- Upright between a carriage and a rotary head that clamps and turns pipework.
- Datum: centre of the upright's lower end, on top of a foot plate. The underside of a top plate lies 685 higher.
- The work's axis lies 1,013 above the datum. Clamping pushes there with 2.7 kN, and the upright's own bending may move it 0.1 at most.
- Foot screws stand at ±163, ±165 with 30 mm washers.
- Front: a push-button bracket on two M6 screws at x = ±22, 571 up. Its 7 mm lead comes in at the back, 90 up, and leaves at the front, 531 up, through grommets for 14 mm holes.
- Painted shop equipment among weld spatter. We need 40 a year.

Stiffness decides the section, not strength. A square hollow section of 250 × 250 × 8 in S235 has about 73 million mm⁴. Under 2.7 kN at the work's axis it gives way by 0.06 mm, inside the 0.1 mm allowed, at 4.7 MPa. A 150 × 150 × 6 tube has under a sixth of that stiffness and would move about 0.38 mm.

At 250 mm it also leaves 23 mm between its faces and the washers of the foot screws.

The tube is sawn to 685 mm. Its closed shape resists twisting, and the lead runs up inside, away from spatter. The 8 mm wall takes the bracket's M6 threads directly. All holes are drilled after welding, when the front face is settled.

The part in CadQuery (millimetres):

```python
"""Column tube."""

import cadquery as cq

COLUMN = 250
COLUMN_WALL = 8
COLUMN_H = 685
BUTTON_Z = 495


def drilled(body, plane, points, d, depth):
    tool = plane.pushPoints(points).circle(d / 2).extrude(-depth)
    return body.cut(tool)


def box_tube(w, h, wall, z0, z1):
    """Cold-formed hollow section, EN 10219."""
    plane = cq.Workplane("XY", origin=(0, 0, z0))
    outer = plane.rect(w, h).extrude(z1 - z0).edges("|Z").fillet(2 * wall)
    inner = (
        plane.rect(w - 2 * wall, h - 2 * wall)
        .extrude(z1 - z0)
        .edges("|Z")
        .fillet(wall)
    )
    return outer.cut(inner)


BUTTON_SCREWS = [(-22, 76), (22, 76)]
BUTTON_LEAD = (0, 36)
COLUMN_LEAD = (0, COLUMN / 2, 90)

p = box_tube(COLUMN, COLUMN, COLUMN_WALL, 0, COLUMN_H)
front = cq.Workplane("XZ", origin=(0, -COLUMN / 2, BUTTON_Z))
p = drilled(p, front, BUTTON_SCREWS, 6, COLUMN_WALL)
p = drilled(p, front, [BUTTON_LEAD], 14, COLUMN_WALL)
back = cq.Workplane(cq.Plane(origin=COLUMN_LEAD, xDir=(1, 0, 0), normal=(0, 1, 0)))
p = drilled(p, back, [(0, 0)], 14, COLUMN_WALL)

result = p
```
